- Leads coolant into and out of a processor water block, and passes the clamping load to the cold plate.
- Datum: centre of the underside, z up. The inlet is on the -x side.
- Below: a flat copper plate with fins 35 x 52 x 2.8 mm. On them lies a 0.5 mm jet plate with a slot 51 mm long along y at x = 0, and an outlet notch 15 mm wide from x = 17.5 outward.
- Around: a frame opening of 68.6 x 87.6 mm, its corners cut off by 20 mm.
- Above: a cover bears at z = 4 with up to 1,557 N. Its top is at z = 16. Inside it is a hollow of 53 x 72 mm, with corner radii of 12.3 mm, up to z = 9.6; from there a window of 52.7 x 19.3 mm, its corners cut off by 3.6 mm, opens through the top. Both are centred on the datum.
- Eight M3 screws pass at (±29.5, ±16) and (±12, ±39).
- Rings: 70 x 2 mm to the copper plate, 46 x 1.5 mm to the jet plate.
- Two G1/4 fittings on top, 6 mm studs, up to 25 mm across.
- Glycol water, 3.5 bar, in a copper and brass loop.
- 1,500 a year.

Brass suits the loop, taps well and can be milled from bar in two set-ups; nickel goes on after. The rim is 4 mm high, to meet the cover. The boss rises to 16.3 mm, so fittings seat on it and never on the cover. The ports are 33 mm apart, tapped 9 mm deep for 7 mm of full thread.

The wet room is 3.5 mm deep. Its corner radii are 9 mm at the inlet side and 11 mm at the outlet, which keys the jet plate. A T-shaped gallery over the slot has one level roof at 6.5 mm. It breaks through the inlet's floor at 5.3 mm, so air can rise out.

The outer groove is 1.5 mm deep and squeezes its ring by 25%; at 2.6 mm wide it is 81% full. The inner groove leaves its ring 1.15 mm, which presses the jet plate down. The outlet is drilled right through above the notch.

CAD program (CadQuery, mm):

```python
"""Manifold."""

import cadquery as cq

PLATE_W = 68
PLATE_L = 87
PLATE_CORNER = 20
FIN_H = 2.8
SCREW_CLEAR = 3.4
PLATE_SCREWS = [(i * x, j * y) for x, y in [(29.5, 16), (12, 39)] for i in (-1, 1) for j in (-1, 1)]  # with thread locker
BLOCK_H = 16.3  # 0.3 proud of the cover, so that a fitting always seats on the boss
RIM_H = 4  # the cover bears on the rim, and passes the socket's load into it
BODY_L, BODY_H, BODY_R = 71.4, 9, 12  # as wide as the boss
BOSS_W, BOSS_L, BOSS_CORNER, CORNER_R = 52.4, 19, 3.5, 3
PORT_X, PORT_MOUTH = 16.5, 14
PORT_D, PORT_PITCH, PORT_CORE, PORT_THREAD = 13.157, 1.337, 11.8, 9  # G1/4, ISO 228: 7 of full thread and a bottoming tap's lead
INLET_DEPTH = PORT_THREAD + 1.5 * PORT_PITCH
INLET_X, INLET_Y = -16, 2  # the round end of the gallery's branch opens the inlet's floor
ROOM_W, ROOM_L, ROOM_H = 46, 65, 3.5  # wet room round the fins; its wall holds the jet plate
ROOM_R = (9, 11)  # at the inlet and at the outlet: the jet plate won't go in turned round
GALLERY_W, GALLERY_L, GALLERY_R, GALLERY_H = 7, 52, 5, 6.5  # one level roof, which vents into the inlet
SEAL_W = 2
SEAL_FITTED = 1.15
SEAL_OUT = 2
GROOVE_W = 2.6
GROOVE_H = 1.5
GROOVE_OUT = 2.5
JET_T = 0.5
EDGE = 0.3
JET_TOP = FIN_H + JET_T


def octagon(width, length, corner, height):
    x, y = width / 2, length / 2
    half = [(x, y - corner), (x - corner, y), (corner - x, y), (-x, y - corner)]
    return (
        cq.Workplane("XY")
        .polyline(half + [(-px, -py) for px, py in half])
        .close()
        .extrude(height)
        .edges("|Z")
        .fillet(CORNER_R)
    )


def room(height, out=0):
    inlet, outlet = ROOM_R
    return (
        cq.Workplane("XY")
        .rect(ROOM_W + 2 * out, ROOM_L + 2 * out)
        .extrude(height)
        .edges("|Z and >X")
        .fillet(outlet + out)
        .edges("|Z and <X")
        .fillet(inlet + out)
    )


def gallery(height, out=0):
    """The T of the gallery over the jet slot and its branch from the inlet."""
    width = GALLERY_W + 2 * out
    branch = (
        cq.Workplane("XY")
        .moveTo(0, INLET_Y - width / 2)
        .lineTo(INLET_X, INLET_Y - width / 2)
        .threePointArc((INLET_X - width / 2, INLET_Y), (INLET_X, INLET_Y + width / 2))
        .lineTo(0, INLET_Y + width / 2)
        .close()
        .extrude(height)
    )
    return (
        cq.Workplane("XY")
        .slot2D(GALLERY_L + 2 * out, width, 90)
        .extrude(height)
        .union(branch)
        .edges("|Z")
        .filter(lambda e: abs(e.Center().x + width / 2) < 0.01 and abs(e.Center().y - INLET_Y) < width)
        .fillet(GALLERY_R - out)
    )


plate = octagon(PLATE_W, PLATE_L, PLATE_CORNER, RIM_H)
body = cq.Workplane("XY").rect(BOSS_W, BODY_L).extrude(BODY_H).edges("|Z").fillet(BODY_R)
boss = octagon(BOSS_W, BOSS_L, BOSS_CORNER, BLOCK_H).faces(">Z").edges().chamfer(EDGE)

groove = room(GROOVE_H, GROOVE_OUT + GROOVE_W / 2).cut(room(GROOVE_H, GROOVE_OUT - GROOVE_W / 2))
inner_groove = gallery(JET_TOP + SEAL_FITTED, SEAL_OUT + SEAL_W / 2).cut(
    gallery(JET_TOP + SEAL_FITTED, SEAL_OUT - SEAL_W / 2)
)

manifold = (
    plate.union(body)
    .union(boss)
    .cut(room(ROOM_H))
    .cut(gallery(GALLERY_H))
    .cut(groove)
    .cut(inner_groove)
)

manifold = (
    manifold.copyWorkplane(cq.Workplane("XY", origin=(0, 0, BLOCK_H)))
    .pushPoints([(-PORT_X, 0), (PORT_X, 0)])
    .cskHole(PORT_D, PORT_MOUTH, 90, PORT_THREAD)
    .pushPoints([(-PORT_X, 0)])  # inlet, with a floor
    .hole(PORT_CORE, INLET_DEPTH)
    .pushPoints([(PORT_X, 0)])  # outlet, open through the jet plate's notch
    .hole(PORT_CORE)
    .pushPoints(PLATE_SCREWS)
    .hole(SCREW_CLEAR)
)

result = manifold
```
